Design the top of an atomizer's cap. It gathers vapour from a 21 mm bore into the mouthpiece, and users grip it to pull the cap off, at about 13 N. Heights are from the sleeve's upper end, z = 0.

- Sleeve: 21 mm bore, 24 mm outside. The joint must hold without glue.
- A trim band, 21.1 mm inside, 24 mm outside and 1 mm high, is trapped in that joint.
- Mouthpieces have a plain 12.5 mm spigot, 4 to 5 mm long, and a shoulder up to 17 mm across. They push in by hand; the seal, a 12 x 1 O-ring, belongs in this piece.
- Live terminals reach radius 8.5 at z −3.8; stay 1 mm away.
- Top at most 10 mm above the sleeve.
- Matt black outside; warm, wet vapour inside.
- 10,000 a year.

Everything hangs on one spigot. At 21.04 mm it is 0.04 mm tight in the sleeve, reaches 3 mm into it and starts with a 0.5 mm taper. Its shoulder at z 1 pins the band against the sleeve.

The piece is turned from 304 bar. Spigot, cavity and inner groove are cut in one chucking and the crown in a second; the outside is then coated black.

Inside, a 17.6 mm cavity narrows in a cone to the 12.7 mm neck. The cavity's lower edge has a 0.7 mm chamfer, which leaves about 1.2 mm to the terminals; a sharp edge would come within 0.85.

The neck's groove is 14.1 mm across and 1.3 mm high. Round a 12.5 mm spigot that leaves 0.8 mm, a 20% squeeze on the cord. Outside, the wall curves in to an 18.4 mm collar, flat on top for the mouthpiece, at z 7.5.

The model, in CadQuery:

```python
"""Dome."""

import math

import cadquery as cq

OUTER_D = 24
BORE_D = 21                           # sleeve's bore
GROOVE_W = 1.3
GLAND = 0.8
EDGE = 0.2                            # broken edges
PLUG_D, PLUG_L, PLUG_LEAD = BORE_D + 0.04, 3, 0.5  # the spigot is pressed into the sleeve
BAND_H = 1
SKIRT_Z, COLLAR_D, COLLAR_Z, DOME_H, COLLAR_R = 1.8, 18.4, 6, 7.5, 0.6
CAVITY_D, CAVITY_EDGE, CAVITY_Z, NECK_Z, NECK_GROOVE_Z = 17.6, 0.7, 0.5, 3, 5.6
TIP_SPIGOT_D = 12.5
NECK_D = TIP_SPIGOT_D + 0.2                  # room for an acetal mouthpiece's spigot to swell when hot
NECK_GROOVE_D = TIP_SPIGOT_D + 2 * GLAND

# The dome's arc rises upright from the skirt towards the foot of the collar
step = (OUTER_D - COLLAR_D) / 2
arc_r = (step**2 + (COLLAR_Z - SKIRT_Z) ** 2) / (2 * step)
arc_x = OUTER_D / 2 - arc_r

# Centre of the fillet between arc and collar, and where it meets the arc
fillet_dx = COLLAR_D / 2 + COLLAR_R - arc_x
fillet_dz = math.sqrt((arc_r + COLLAR_R) ** 2 - fillet_dx**2)
ratio = arc_r / (arc_r + COLLAR_R)
fillet_foot = (arc_x + fillet_dx * ratio, SKIRT_Z + fillet_dz * ratio)

dome = (
    cq.Workplane("XZ")
    .polyline([
        (COLLAR_D / 2 - COLLAR_R, DOME_H),
        (NECK_D / 2 + EDGE, DOME_H),
        (NECK_D / 2, DOME_H - EDGE),
        (NECK_D / 2, NECK_Z),
        (CAVITY_D / 2, CAVITY_Z),
        (CAVITY_D / 2, CAVITY_EDGE - PLUG_L),
        (CAVITY_D / 2 + CAVITY_EDGE, -PLUG_L),
        (PLUG_D / 2 - EDGE, -PLUG_L),
        (PLUG_D / 2, PLUG_LEAD - PLUG_L),
        (PLUG_D / 2, BAND_H),
        (OUTER_D / 2, BAND_H),
        (OUTER_D / 2, SKIRT_Z),
    ])
    .tangentArcPoint(fillet_foot, relative=False)
    .tangentArcPoint((COLLAR_D / 2, SKIRT_Z + fillet_dz), relative=False)
    .lineTo(COLLAR_D / 2, DOME_H - COLLAR_R)
    .tangentArcPoint((COLLAR_D / 2 - COLLAR_R, DOME_H), relative=False)
    .close()
    .revolve(360, (0, 0, 0), (0, 1, 0))
)

neck_groove = (
    cq.Workplane("XY", origin=(0, 0, NECK_GROOVE_Z - GROOVE_W / 2))
    .circle(NECK_GROOVE_D / 2)
    .extrude(GROOVE_W)
)

result = dome.cut(neck_groove)
```
